A robot's main battery plug stands on top, held only by its two 8 mm leads, and this support guides those leads down into the frame. In plan, in mm from the robot's centre (x,y), with the front at −y, it sits on a 25 mm wide rail centred on y −62, with M5 fixings at (−166,−62) and (−268,−62). The leads pass down at (−270.6,−284.8) and (−255.4,−279.8) in grommets for 12 mm holes and 3 mm sheet. A side plate's top edge, level with the rail's top, runs along x −288 to −294 and may be rested on. An arm swings over x −240 to −234, as low as 13 mm above the rail's top at y −305 and 22 mm at y −265, and a hand may pull the plug up with 50 N. One is made a year.

The grommets want 3 mm sheet and everything lies at one height, so this is a flat 3 mm piece of 6061-T6, laser-cut with all its holes. Flat sheet also leaves 19 mm under the swinging arm.

The broad end covers the rail and takes both M5 fixings. From there a strip 58 mm wide runs forward to y −265, just short of the leads. Its front end reaches outward to x −294, so that it rests on the side plate's edge and a push down on the plug is carried at both ends.

A pull up is another matter, since the front end isn't held down. Then 50 N acts 172 mm from where the strip widens: 8.6 N m over 87 mm³ is 99 MPa, well under yield, but the end lifts about 14 mm at the leads and 16 mm at its front edge. I accept that much bending to keep the front free of screws, but a strip that keeps its full width to the front edge strikes the arm if that is swung back: the gap there is 10 mm, about 6 mm too little. So the front inboard corner is cut back from x −228 to x −244, from y −265 forward. The end then rises beside the arm, 4 mm clear of it, the strip behind the cut lifts at most 12 mm where the gap is 19 mm, and 5 mm of metal stays round the nearer grommet hole. Whoever unplugs the battery should hold the fixed half with the other hand.

CAD program (CadQuery, mm):

```python
"""Plug shelf."""

import cadquery as cq

PLATE = 6
SHEET = 3
CLEAR = {4: 4.5, 5: 5.5, 6: 6.6, 8: 9}
HALF_W = 362
TRACK_GAP = 62
OUTER = HALF_W - PLATE  # inboard face of the outer plate
INNER = OUTER - TRACK_GAP - PLATE  # inboard face of the inner plate
RAIL_BOLT = 20
LONG_RAIL_Y = -62
WALL_X = 140  # inside face of the hopper walls
RAIL_BOLT_XS = (WALL_X + PLATE + RAIL_BOLT, INNER - RAIL_BOLT)
NEAR_SHELF = [(-286, -49.5), (-160, -49.5), (-160, -76), (-228, -110), (-228, -265), (-244, -265), (-244, -305), (-294, -305), (-294, -280), (-286, -272)]  # its front end rests on the inner plate, and is cut back to rise beside the front arm
ELBOW = cq.Vector(-228, -110, SHEET / 2)  # the one corner with a wider radius
LEAD_GROMMET_HOLE = 12
PLUG = (-280, -230, 351)
PLUG_YAW = 18
LEAD_APART = 16
LEAD_RUN = 6
LEAD_R = 25
PLUG_SIZE = (37, 48, 16)

PLUG_PLACE = cq.Location(PLUG, (0, 0, 1), PLUG_YAW)
LEAD_PLACES = [
    PLUG_PLACE * cq.Location((s * LEAD_APART / 2, -PLUG_SIZE[1] / 2 - LEAD_RUN - LEAD_R, 0))
    for s in (-1, 1)
]
LEAD_AT = [place.toTuple()[0][:2] for place in LEAD_PLACES]

shelf = (
    cq.Workplane("XY")
    .polyline(NEAR_SHELF)
    .close()
    .extrude(SHEET)
    .edges("|Z")
    .filter(lambda e: (e.Center() - ELBOW).Length > 1)
    .fillet(3)
    .edges(cq.selectors.NearestToPointSelector(ELBOW.toTuple()))
    .fillet(12)
    .faces(">Z")
    .workplane(origin=(0, 0, 0))
    .pushPoints([(-x, LONG_RAIL_Y) for x in RAIL_BOLT_XS])
    .hole(CLEAR[5])
    .pushPoints(LEAD_AT)
    .hole(LEAD_GROMMET_HOLE)
)

result = shelf
```
